A push rod drives a robot's forearm through a pin across a fork. The pin goes in from one side. This part closes the other side and supports the pin's end there.

Measured from the fork's middle plane:
- the aluminium lug reaches from 17 to 40 mm, with a 30 mm H7 bore;
- the pin is 25 mm in diameter and ends at 37 mm, with an M8 thread 17 mm deep in its end;
- the rod's bearing has an inner ring of 25 mm bore and 35 mm outside, ending at 15 mm. It must be clamped tight along the pin, without squeezing the lugs together;
- with the arm stretched, the fork dips into a pocket whose wall is at 53 mm.

The rod's force reaches 57 kN, half of it on this side. The part must come out for service. 300 a year.

Two jobs meet here: filling the space between a 25 mm pin and a 30 mm bore, and clamping a bearing ring. One flanged sleeve, turned from C45, does both.

The sleeve is 29.97 mm outside and 25.03 mm inside, and reaches in to 15 mm, where it presses on the ring. An M8 button-head screw through a 5 mm floor pulls it onto the pin. The floor stays 1 mm off the pin's end, so all the pull goes into the ring.

The flange, 52 mm across and 6 mm thick, stops 0.5 mm short of the lug for the same reason: the soft fork is never squeezed.

Half the rod's force spreads over the lug's bore at 28,500 / (30 x 23) = 41 MPa. The screw's head sits in a 15 mm recess, 3.5 mm deep. It ends about 47.4 mm from the middle, more than 5 mm clear of the pocket's wall.

The part in build123d (millimetres):

```python
"""Tail pin cap."""

import math
from collections import namedtuple
from build123d import *

Pivot = namedtuple("Pivot", "half grip journal collar flange screws short floor", defaults=[10, 7])


def polar(radius, angle, about=(0, 0)):
    return about[0] + radius * math.cos(math.radians(angle)), about[1] + radius * math.sin(math.radians(angle))


def circle_of(d, count, start=0, about=(0, 0)):
    return [polar(d / 2, start + 360 * k / count, about) for k in range(count)]


def mouths(holes, lift=0):
    """The place of each hole's mouth, z out of the metal."""
    hand = 1 if sum(holes.plane.y_dir) > 0 else -1
    return [holes.plane.location * Pos(a, b * hand, lift) for a, b in holes.points]


PITCH = {3: 0.5, 4: 0.7, 5: 0.8, 6: 1, 8: 1.25, 10: 1.5, 12: 1.75, 20: 2.5}
LEAD = 0.5  # lead-in chamfer of seats and shaft ends
PLAY = 0.03  # off the diameter of a pilot or a sliding shaft
DRIVE_BEARING = (25, 47, 30)
DRIVE_PIVOT = Pivot(30, DRIVE_BEARING[2] / 2, DRIVE_BEARING[0], 30, 52, circle_of(42, 4, 45), 3, 5)
TAIL_PIVOT = DRIVE_PIVOT._replace(half=40)  # its lugs are aluminium
PIN_FLANGE_T, CAP_GAP = 6, 0.5


def cap_seat(p):
    """Where the end screw bears; the cap's floor stands a millimetre off the pin."""
    return p.half - p.short + 1 + p.floor


def cap_section(p):
    under, floor = p.half + CAP_GAP, cap_seat(p) - p.floor
    top = under + PIN_FLANGE_T
    return [(p.journal + PLAY, p.grip, LEAD), (p.collar - PLAY, p.grip, LEAD), (p.collar - PLAY, under), (p.flange, under, LEAD), (p.flange, top, 1),
            (15, top), (15, cap_seat(p)), (9, cap_seat(p)), (9, floor), (p.journal + PLAY, floor)]


def chamfered(section):
    """A turned section as (radius, z), with its chamfers worked out."""
    corners, points = [Vector(c[0] / 2, c[1]) for c in section], []
    for k, corner in enumerate(corners):
        sides = (corners[k - 1], corners[(k + 1) % len(corners)])
        points += [corner + (side - corner).normalized() * section[k][2] for side in sides] if len(section[k]) > 2 else [corner]
    return [(p.X, p.Y) for p in points]


def turned(section, *holes):
    with BuildPart() as part:
        with BuildSketch(Plane.XZ):
            Polygon(*chamfered(section), align=None)
        revolve(axis=Axis.Z)
        cut(*holes)
    return part.part


def hole_section(h):
    point = lambda d, z: [(0, z - 0.18 * d), (d, z)]
    if h.kind == "sink":
        return [(0, -h.depth), (h.d, 0), (0, 0)]
    if h.kind == "bore":
        return [(0, -h.depth), (h.d, -h.depth), (h.d, -LEAD), (h.d + 2 * LEAD, 0), (0, 0)]
    if h.through or h.kind in ("seat", "recess"):
        floor = [(0, -h.depth)]
    elif h.kind in ("drill", "pin"):
        floor = point(h.d, -h.depth)[:1]
    else:
        core, beyond = pilot_of(h)
        floor = point(core, -h.depth - beyond) + [(core, -h.depth)]
    return floor + [(h.d, -h.depth), (h.d, 0), (0, 0)]


def pilot_of(h):
    """The drill that goes before a tap or a reamer, and how much deeper it goes."""
    return (round(h.d - PITCH[h.d] + 0.01, 1), 2 * PITCH[h.d]) if h.kind == "tap" else (h.d - 0.3, 1)


def cut(*sets):
    tools = [mouth * tool for holes in sets for tool in [turned(hole_section(holes))] for mouth in mouths(holes)]
    if tools:
        add(tools, mode=Mode.SUBTRACT)


result = turned(cap_section(TAIL_PIVOT))
```
